The control box of an outdoor demolition machine has a 3 mm steel lid, 394 × 290 mm with 4 mm corners, that must keep rain and concrete dust off the electronics and come off for service. It closes on two long flanges, 30 mm wide and starting 115 mm from the box's centreline, and on the bare 3 mm edges of two end plates, 190 mm from the centre. Six M6 screws at 0 and 165 mm either way along the box and 133 mm either side of it pull the lid down on steel washers, 15 mm across and 2 mm thick, which set the gap; design the seal between lid and box, 60 a year.

With the gap fixed at 2 mm by the washers, the seal's thickness decides its squeeze. A 3 mm sheet is pressed by a third. That is enough to follow a thin lid between its screws, which stand 165 mm apart along the flanges but 266 mm apart across the ends. The ends decide: a soft foam pressed by a third pushes back with about 0.05 MPa, or 0.15 N/mm on a 3 mm plate edge. A 60 mm wide strip of the lid, taken alone over 266 mm, bows by about 0.35 mm under that, so some 0.65 mm of the 1 mm squeeze is left at mid-span. Closed-cell EPDM foam suits this: it takes up no water and stands weather.

The gasket is one closed frame with the lid's outline, laser-cut from sheet, so there are no joints at the corners. The window is 370 × 224 mm. At the ends the foam therefore reaches 5 mm inside and 4 mm outside the thin plate edges, and small errors in placing the lid don't uncover them.

The screw holes are 15.5 mm, which lets the washers sit inside them, steel on steel. The screws can then be tightened fully without crushing the foam.

The model, in CadQuery:

```python
"""Box gasket."""

import cadquery as cq

CLEAR = {3: 3.4, 4: 4.5, 5: 5.5, 6: 6.6, 8: 9, 10: 11, 12: 13.5, 16: 17.5, 20: 22, 24: 26}  # ISO 273
SKIN = 3
BOX = (380, 230, 100)
BOX_LIP = 30
GASKET_T, LID_STOP = 3, (15, 2, 8)  # the lid seats on ISO 8738 washers, and squeezes the foam by a third
BOX_LID_BOLTS = [(x, y * (BOX[1] / 2 + BOX_LIP - 12)) for x in (-165, 0, 165) for y in (-1, 1)]

t = GASKET_T
window = True

plate = (
    cq.Workplane("XY")
    .box(BOX[0] + 2 * SKIN + 8, BOX[1] + 2 * BOX_LIP, t, centered=(True, True, False))
    .edges("|Z")
    .fillet(4)
    .faces(">Z")
    .workplane(origin=(0, 0, 0))
    .pushPoints(BOX_LID_BOLTS)
    .hole(LID_STOP[0] + 0.5 if window else CLEAR[6])
)
if window:
    plate = plate.cut(
        cq.Workplane("XY")
        .box(BOX[0] - 10, BOX[1] - 2 * SKIN, t, centered=(True, True, False))
        .edges("|Z")
        .fillet(6)
    )

result = plate
```
